Owners of a robot vacuum need to reach the fan's inlet to clear fluff. The opening is in the underside of the bin, and this part closes it. Measure depth inward from the outer face, y rearward from the front edge of the seat, x from the middle.

- Seat: 80 mm wide, 29 mm long, 2 mm deep, rear corners of 5.3 mm radius. The opening inside it is 73.4 mm wide, y 2.3 to 25.6.
- In front, a fixed ledge has its inner face 8.3 mm deep and its edge at y 0, reached through a slot 16.8 mm wide.
- Behind, a sprung latch 11.2 mm wide reaches 2.4 mm over the seat, from 0.9 mm deep to just proud of the face.
- With the latch drawn back, the part must swing up about 30° and draw out, without tools.
- Suction of 300 Pa pulls it inward with under 1 N.
- 50,000 a year.

With a latch at the rear and a ledge at the front, the part needs no hinge. It is a plain ABS plate, 79.4 x 28.3 x 2 mm, that lies flush in its seat with about 0.3 mm at the sides. Suction only presses it into its seat.

At the front a 16 mm wide hook goes 8 mm down through the slot and turns forward under the ledge. It catches by about 2.4 mm, with 0.15 mm of play. Its tip is chamfered so that it can roll out as the plate swings up.

At the rear a notch 12 mm wide, 2.4 mm long and 1 mm deep takes the latch's nose, so the nose ends almost level with the underside.

Injection moulding makes plate and hook in one shot. The hook's flanks lean 3.2°, so the mould's halves can shut along them and form the undercut without a slide.

CAD program (CadQuery, mm):

```python
"""Fan hatch. Its outer face is at z = 78, and depth runs toward -z. The seat's front edge is at y = -117.4, and the rear lies toward -y."""

import math
import cadquery as cq

WALL = 2
DRAFT = 1
SHUT_OFF = 3.2  # lean of the hook's flanks, where the mould's halves meet
UNDER_Z = 78
SEAL = 3
SEAL_SQUEEZE = 1
DOOR_Z = 73.7
SEAL_Z = DOOR_Z - SEAL + SEAL_SQUEEZE
LEDGE_Z = SEAL_Z - WALL
FAN_HATCH_X, FAN_HATCH_FRONT, FAN_HATCH_REAR, HOOK_X = 39.7, -117.7, -146, 8
LATCH_BITE = 2


def fan_hatch_outline():
    return (
        cq.Sketch()
        .rect(2 * FAN_HATCH_X, FAN_HATCH_FRONT - FAN_HATCH_REAR)
        .vertices()
        .fillet(5)
    )


def hook_flanks():
    """The flanks of the fan hatch's hook, along which the mould's halves shut."""
    top, bottom = UNDER_Z - WALL, LEDGE_Z - 1.8
    tip_x = HOOK_X - (top - bottom) * math.tan(math.radians(SHUT_OFF))
    return (
        cq.Workplane("XZ", origin=(0, FAN_HATCH_FRONT + 8, 0))
        .polyline([(-HOOK_X, top), (-tip_x, bottom), (tip_x, bottom), (HOOK_X, top)])
        .close()
        .extrude(13)
    )


inside, front, under = UNDER_Z - WALL, FAN_HATCH_FRONT + 0.15, LEDGE_Z - 0.15
hook = (
    cq.Workplane("YZ")
    .polyline([
        (front - 1.9, inside),
        (front - 1.8, under - 1.65),
        (front + 2.6, under - 1.65),
        (front + 2.6, under - 0.55),
        (front + 1.4, under),
        (front - 0.07, under),
        (front - 0.15, inside),
    ])
    .close()
    .extrude(30, both=True)
    .intersect(hook_flanks())
)
latch_pocket = cq.Workplane(origin=(0, FAN_HATCH_REAR, UNDER_Z - 1)).box(
    12, 2 * (LATCH_BITE + 0.4), 2, centered=(True, True, False)
)
hatch = (
    cq.Workplane(origin=(0, (FAN_HATCH_FRONT + FAN_HATCH_REAR) / 2, inside))
    .placeSketch(fan_hatch_outline())
    .extrude(WALL, taper=DRAFT)
    .cut(latch_pocket)
    .union(hook)
)

result = hatch
```
